In each joint of a snake robot a fork slides over the servo frame; this piece is then pushed in from outside and puts a ball bearing in the fork onto the frame's axis. From the frame's outer face, where a 2.5 mm sheet has an M3 thread on the axis, the bearing's inner ring runs from 0.5 to 3.5 mm, with a bore of 5 mm and an outside of 6 mm, and the way in is a 6.2 mm bore. It carries 18 N across the axis while the joint swings up to 90° each way, the ring needs a few tenths of end play to take up the scatter of bent sheet, and the shop makes 36 a year for dry indoor use.

A hollow pin solves both tasks: it fills the bearing, and an M3 screw through it clamps it to the frame. I turn it from 303 stainless steel and part it off in one chucking.

- **Outside:** 4.99 mm, so the inner ring slides on by hand.
- **Bore:** 3.1 mm, clear of the screw. The wall is 0.95 mm.
- **Length:** 3.8 mm. The ring ends at 3.5 mm, so the screw's head lands on the pin and leaves the ring 0.3 mm of play. A pan head of 5.6 mm passes the 6.2 mm way in and still overlaps the ring's 5 mm bore.
- **Lead-in:** a 0.3 mm chamfer on the end that enters first.

The load acts 2 mm from the frame: 18 x 2 = 36 N mm on a section of 10.4 mm³ is 3.5 MPa.

The part in OpenSCAD (millimetres):

```openscad
// Idler pin.

$fn = 96;

END_PLAY = 0.3;  // between the inner ring and the screw's head: it takes up the scatter of a bent bracket's width
BEARING_BORE = 5;  // MF95ZZ in the idlers
BEARING_WIDE = 3;
PIN_D = BEARING_BORE - 0.01;
LEAD_IN = 0.3;
IDLER_GAP = 0.5;  // between bearing and frame: the room with which the bracket slides on
PIN_BORE = 3.1;  // an M3 screw clamps it to the frame
PIN_L = IDLER_GAP + BEARING_WIDE + END_PLAY;
eps = 0.01;

module pin() {
    difference() {
        union() {
            cylinder(h = LEAD_IN, r1 = PIN_D / 2 - LEAD_IN, r2 = PIN_D / 2);
            translate([0, 0, LEAD_IN])
                cylinder(h = PIN_L - LEAD_IN, d = PIN_D);
        }
        translate([0, 0, -eps])
            cylinder(h = PIN_L + 2 * eps, d = PIN_BORE);
    }
}

pin();
```
